Please design the rod for the ram that works a log grapple's jaws.

The ram measures 381 mm between its pins when drawn in, and its stroke is 165 mm. When it is drawn in, the rod's tip rests on a stop 31 mm from the barrel's pin. At the other end the rod is welded to an eye, whose flat lies 20 mm from its own pin.

The piston is 40 mm long with a 22 mm bore; an M20 nut, 18 mm high, holds it. An O-ring of 19 × 2 mm seals the rod inside the piston. The gland's seal and wiper are made for a 35 mm rod.

At 180 bar the ram pushes with 56 kN and pulls with 39 kN. The bare rod meets bark, grit and rain. 300 a year.

The closed length fixes the rod: 381 − 31 − 20 = 330 mm. From the tip come 22 mm of M20 thread, 40 mm for the piston, then the 35 mm shank. Of those 40 mm, the thread's undercut takes 5 mm and a short taper 2 mm; the other 33 mm are the piston's seat, of 21.95 mm.

The shoulder behind the piston takes the push; the nut takes the pull. The nut bears more than the ram's 39 kN, as oil creeps under the shoulder as far as the O-ring: 180 bar on the 582 mm² between 35 and 22 mm adds 10 kN. The weakest section is the thread's 16.5 mm undercut, where 49 kN over 214 mm² gives 229 MPa. That suits 42CrMo4. The nut leaves 4 mm of tip free, and it is this tip that meets the stop. Buckling is no concern: a 35 mm bar over the full 546 mm would hold about 510 kN.

A groove in the middle of the piston's length, 2.7 mm wide with a 19 mm root, holds the O-ring. Behind the shoulder the shank rises in a 4 mm long taper, which spares the gland's seal at assembly. The other end has a 4 mm bevel for the eye's weld.

The rod is turned, then ground to 34.9 mm and hard-chromed, since grit would soon scratch bare steel and the seal with it.

CAD program (build123d, mm):

```python
"""Piston rod. From the tip of its thread."""

from build123d import *

PLAY = 0.05  # running clearance, taken off the shaft
M20 = (20, 2.5)
RAM_CLOSED = 381
ROD_D = 35
EYE_FLAT = 20
BASE_T = 12
BASE_SPIGOT = 10
RECESS_DEPTH = 11
ROD_THREAD_L = 22
PISTON_L = 40
PISTON_SEAT = 22
ROD_ROOT = 19
ROD_GROOVE = 2.7
Z = Vector(0, 0, 1)


def at(origin, z=Z, x=None):
    return Plane(origin, x_dir=x, z_dir=z).location


def turn(*profile, start=(0, 0, 0), way=Z, mode=Mode.ADD):
    """Revolves a half section (radius, height) about the axis from start."""
    with BuildSketch(Plane.XZ) as half:
        Polygon(*profile, align=None)
    revolve(at(start, way) * half.sketch, Axis(start, way), mode=mode)


def groove(d0, d1, z0, z1):
    turn((d0 / 2, z0), (d1 / 2, z0), (d1 / 2, z1), (d0 / 2, z1), mode=Mode.SUBTRACT)


BARREL_S = EYE_FLAT + BASE_T
ROD_S = BARREL_S + BASE_SPIGOT - RECESS_DEPTH
ROD_CORE = ROD_D - 2 * PLAY  # under 0.025 of hard chrome
ROD_L = RAM_CLOSED - EYE_FLAT - ROD_S

r, seat, thread, shoulder = ROD_CORE / 2, (PISTON_SEAT - PLAY) / 2, M20[0] / 2, ROD_THREAD_L + PISTON_L
neck = ROD_THREAD_L + 2 * M20[1]
with BuildPart() as rod:
    turn((0, 0), (thread - 2, 0), (thread, 2), (thread, ROD_THREAD_L), (thread - 1.75, ROD_THREAD_L), (thread - 1.75, neck), (seat - 1, neck), (seat, neck + 2), (seat, shoulder),
         (r - 1.5, shoulder), (r, shoulder + 4), (r, ROD_L - 4), (r - 4, ROD_L), (0, ROD_L))
    groove(ROD_ROOT, ROD_D, shoulder - (PISTON_L + ROD_GROOVE) / 2, shoulder - (PISTON_L - ROD_GROOVE) / 2)

result = rod.part
```
